Please design a compound gear for a servo's drive: 50,000 a year, greased, slightly damp, about 720 rpm. Heights are in mm from the underside of its wheel.

It turns on a fixed 1.6 pin, which rises out of a stationary boss. That boss is Ø6.4 up to z 2.04, then Ø3.6 up to z 5.31, where its top takes the gear's weight. A fixed thrust face waits above at z 11.89.

Both neighbouring gears share one axis, 9.0 away, and have 25° teeth. The driver has 9 teeth, module 0.4, shift +0.3, and covers z 0 to 1.9. The driven wheel has 28 teeth, module 0.5, shift −0.28, tip Ø14.6, at z 8.5 to 11.8. Between them, from z 2.3, turns a Ø7.3 pinion that must not be touched. Nor must the driver's own Ø15.4 wheel, which turns below with its top at z −0.4, where the boss is cut away on one side to let it pass.

Stall brings 17 N to the input teeth and 56 N to the output teeth.

The boss stands where a hub would normally be, so the gear is hollow and fits over it like a cap. The hollow is 7 mm wide and 5.4 mm deep, leaving about 0.1 mm above the boss. The remaining 6.4 mm of bore guides the gear on its pin.

A 9 mm hub carries the drive up to z 8.1. It keeps a wall of about 1 mm round the hollow, clears the neighbouring pinion by 0.9 mm, and ends 0.4 mm below the driven wheel.

At 9.0 mm centres the wheel has 36 teeth and the pinion 8. The pinion's 56 N on a 3.3 mm face gives about 72 MPa nominal at the root. That is too much for acetal at 65 MPa, so the gear is moulded in glass-filled nylon, which bears 105 when damp.

One mould half forms both toothings, the other the hollow. The three gates sit in dimples on the wheel's underside. The upper tooth ends are bevelled to lead in the driven wheel.

The part in build123d (millimetres):

```python
"""Second gear."""

from collections import namedtuple
from math import acos, cos, pi, radians, sin, tan
from build123d import *

DRAFT = 0.5
BORE_LEAD_IN = 0.15
INNER_R = 0.3
Mesh = namedtuple("Mesh", "module pinion wheel angle shift addendum")
MESH_2 = Mesh(0.4, 9, 36, 25, 0.3, 0.9)  # 17 N, 42 MPa
MESH_3 = Mesh(0.5, 8, 28, 25, 0.28, 0.9)  # 56 N, 72 MPa
TIP_CLEARANCE, ROOT_RISE = 0.25, 0.4
BACKLASH, TOOTH_BEVEL = 0.04, 0.2  # mm; the backlash is that of each mesh
FACE_1, FACE_2, FACE_3, FACE_4 = 1.0, 1.9, 3.3, 5.8
GEAR_GAP = 0.4
END_PLAY = 0.18  # all that the gears on one pin can float: two wheels never come closer than 0.19
DECK_Z = 19.7
THRUST_H = 0.2
GEAR_1_Z = DECK_Z + THRUST_H + END_PLAY / 3
GEAR_2_Z = GEAR_1_Z + FACE_1 + GEAR_GAP
GEAR_3_Z = OUTPUT_Z = GEAR_2_Z + FACE_2 + GEAR_GAP
WHEEL_3_Z = OUTPUT_Z + FACE_4 + GEAR_GAP
TRAIN_TOP_Z = WHEEL_3_Z + FACE_3
HUB_2_D, HOLLOW_D, HOLLOW_H = 9.0, 7.0, 5.4  # the gear's hub, hollow over the stationary boss
HUB_2_H = WHEEL_3_Z - GEAR_GAP - GEAR_2_Z
GATE_R_2 = 4.8
DIMPLE_D, DIMPLE_DEPTH = 1.5, 0.15  # each gate lies in a dimple, so that its stub can't scrape
GEAR_BORE = 1.65


def level(z, x=0.0):
    return Plane.XY.offset(z).shift_origin((x, 0, z))


def turned(points, x=0.0):
    """A solid of revolution about an upright axis at x, from (radius, z) points."""
    with BuildPart() as solid:
        with BuildSketch(Plane.XZ):
            Polygon(*[(x + r, z) for r, z in points], align=None)
        revolve(axis=Axis((x, 0, 0), (0, 0, 1)))
    return solid.part


def polar(r, angle):
    return r * cos(angle), r * sin(angle)


def tip_radius(mesh, teeth, shift):
    return mesh.module * (teeth / 2 + mesh.addendum + shift)


def pinion_tip(mesh):
    return tip_radius(mesh, mesh.pinion, mesh.shift)


def gear_outline(z, mesh, teeth, shift, first):
    """Involute teeth with fully rounded roots; the first tooth points to `first` degrees."""
    alpha, pitch = radians(mesh.angle), 2 * pi / teeth
    base, tip = mesh.module * teeth / 2 * cos(alpha), tip_radius(mesh, teeth, shift)
    root = tip - (2 * mesh.addendum + TIP_CLEARANCE) * mesh.module
    foot = max(base, root + ROOT_RISE * mesh.module)

    def half_angle(r):
        roll = acos(min(base / r, 1))
        return (pi / 2 + 2 * shift * tan(alpha) - BACKLASH / mesh.module / 2) / teeth + tan(alpha) - alpha - tan(roll) + roll

    radii = [foot + (tip - foot) * f for f in (0, 0.1, 0.35, 0.65, 1)]
    with BuildSketch(level(z)) as plan:
        with BuildLine():
            for k in range(teeth):
                at, half = radians(first) + k * pitch, half_angle(foot)
                for side in (-1, 1):
                    Spline([polar(r, at + side * half_angle(r)) for r in radii])
                ThreePointArc(polar(tip, at - half_angle(tip)), polar(tip, at), polar(tip, at + half_angle(tip)))
                ThreePointArc(polar(foot, at + half), polar(root, at + pitch / 2), polar(foot, at + pitch - half))
        make_face()
    return plan.sketch


def pinion(z, mesh, toward):
    """A mesh's pinion, with a tooth toward its wheel."""
    return gear_outline(z, mesh, mesh.pinion, mesh.shift, toward)


def wheel(z, mesh, toward):
    """A mesh's wheel, with a gap toward its pinion."""
    return gear_outline(z, mesh, mesh.wheel, -mesh.shift, toward + 180 / mesh.wheel)


def tip_bevel(tip, z, way, size=TOOTH_BEVEL):
    """What a lead-in takes off the ends of teeth that face up (way 1) or down (way -1) at z."""
    return turned([(tip - size, z), (tip + size, z), (tip + size, z - 2 * way * size)])


def dimples(radius, z, way, count=3):
    """A dimple for each pin gate, in a face at z that looks up (way 1) or down (way -1)."""
    with BuildPart() as solid:
        with BuildSketch(level(z)):
            with PolarLocations(radius, count):
                Circle(DIMPLE_D / 2)
        extrude(amount=-way * DIMPLE_DEPTH)
    return solid.part


def bore(d, z, depth, x=0.0, lead_in=BORE_LEAD_IN):
    """A hole from z, up (depth > 0) or down, with a lead-in at its mouth."""
    step = lead_in if depth > 0 else -lead_in
    return turned([(0, z), (d / 2 + lead_in, z), (d / 2, z + step), (d / 2, z + depth), (0, z + depth)], x)


height = TRAIN_TOP_Z - GEAR_2_Z
with BuildPart() as gear:
    extrude(wheel(0, MESH_2, 0), FACE_2)
    with BuildSketch(level(FACE_2)):
        Circle(HUB_2_D / 2)
    extrude(amount=HUB_2_H - FACE_2, taper=2 * DRAFT)
    fillet([e for e in gear.edges() if e.is_closed], INNER_R)
    extrude(pinion(HUB_2_H, MESH_3, 0), height - HUB_2_H)
    add(tip_bevel(pinion_tip(MESH_3), height, 1), mode=Mode.SUBTRACT)
    add(dimples(GATE_R_2, 0, -1), mode=Mode.SUBTRACT)
    with BuildSketch():
        Circle(HOLLOW_D / 2)
    extrude(amount=HOLLOW_H, taper=2 * DRAFT, mode=Mode.SUBTRACT)
    fillet(gear.edges().filter_by_position(Axis.Z, HOLLOW_H - 0.01, HOLLOW_H + 0.01), INNER_R)
    add(bore(GEAR_BORE, HOLLOW_H, height - HOLLOW_H), mode=Mode.SUBTRACT)

result = gear.part
```
